A tabletop appliance stands on three of these adjustable feet. Users turn them with their fingers to level it.

Take the underside of the appliance's cover as datum; the table is 9.5 mm below. An M6 × 16 hexagon-head screw, head 10 mm across flats and 4 mm high, must turn with the foot and reach 14 mm above datum into a fixed nut. Turning it takes about 0.1 N·m. Screwed home, the foot bears flat on the cover. The cover's edge is 9.5 mm from the screw's axis, and fingers come in from that side. A rubber pad, 16 mm across and 1.5 mm thick, goes underneath.

The whole appliance weighs about 21 N when full, and a knock may put all of it on one foot. Expect wiping and chocolate splashes. Quantity: 150,000 a year.

Fingers must find the foot under the cover and turn it against 0.1 N·m. At 21 mm across it stands 1 mm proud of the cover's edge, and two fingers need about 5 N each. Ten flutes, 0.8 mm deep, give them grip.

I mould it in ABS round the screw's head. The hexagon then carries the torque, with no glue or second fastener. The head lies 2 mm below the top face, so 14 mm of thread stands out.

The body is 8.5 mm high. A recess 0.5 mm deep locates the pad, which brings the total to 9.5 mm. A ring-shaped groove from the top, 6.5 mm deep, splits what would be a thick lump round the head into two thin walls. The top face still bears on the cover outside that groove.

The model, in FreeCAD:

```python
"""Foot."""

import math

import FreeCAD as App
import Part
from FreeCAD import Vector

WALL = 2
DRAFT = 1
FOOT_D = 21
FOOT_H = 8.5
FLUTES = 10
STEM_HEAD = 2
PAD_D = 16
PAD_SINK = 0.5


def polar(radius, degrees, z):
    angle = math.radians(degrees)
    return Vector(radius * math.cos(angle), radius * math.sin(angle), z)


def fluted(z, inset):
    """The fluted outline at height z, drawn in by inset."""
    rim = FOOT_D / 2 - inset
    flute = 2.5 + inset
    centre = FOOT_D / 2 + 1.7
    half = math.degrees(
        math.acos((rim**2 + centre**2 - flute**2) / (2 * rim * centre))
    )
    step = 360 / FLUTES
    edges = []
    for i in range(FLUTES):
        middle = (i + 0.5) * step
        start = polar(rim, middle - half, z)
        end = polar(rim, middle + half, z)
        following = polar(rim, middle + step - half, z)
        edges.append(Part.Arc(start, polar(centre - flute, middle, z), end).toShape())
        edges.append(
            Part.Arc(end, polar(rim, middle + step / 2, z), following).toShape()
        )
    return Part.Wire(edges)


def hexagon(flats, height, z):
    radius = flats / 2 / math.cos(math.radians(30))
    corners = [polar(radius, 60 * i, z) for i in range(6)]
    outline = Part.makePolygon(corners + corners[:1])
    return Part.Face(outline).extrude(Vector(0, 0, height))


top = fluted(0, 0)
bottom = fluted(-FOOT_H, FOOT_H * math.tan(math.radians(DRAFT)))
foot = Part.makeLoft([top, bottom], True)

groove_floor = Vector(0, 0, WALL - FOOT_H)
groove = Part.makeCone(8.3, 8.5, FOOT_H - WALL, groove_floor).cut(
    Part.makeCone(7.1, 6.9, FOOT_H - WALL, groove_floor)
)
pad = Part.makeCylinder(PAD_D / 2 + 0.2, PAD_SINK, Vector(0, 0, -FOOT_H))
stem_head = hexagon(10, 4, -STEM_HEAD - 4)
stem = Part.makeCylinder(3, STEM_HEAD + 1, Vector(0, 0, -STEM_HEAD))

result = foot.cut(groove).cut(pad).cut(stem_head.fuse(stem))
Part.show(result)
```
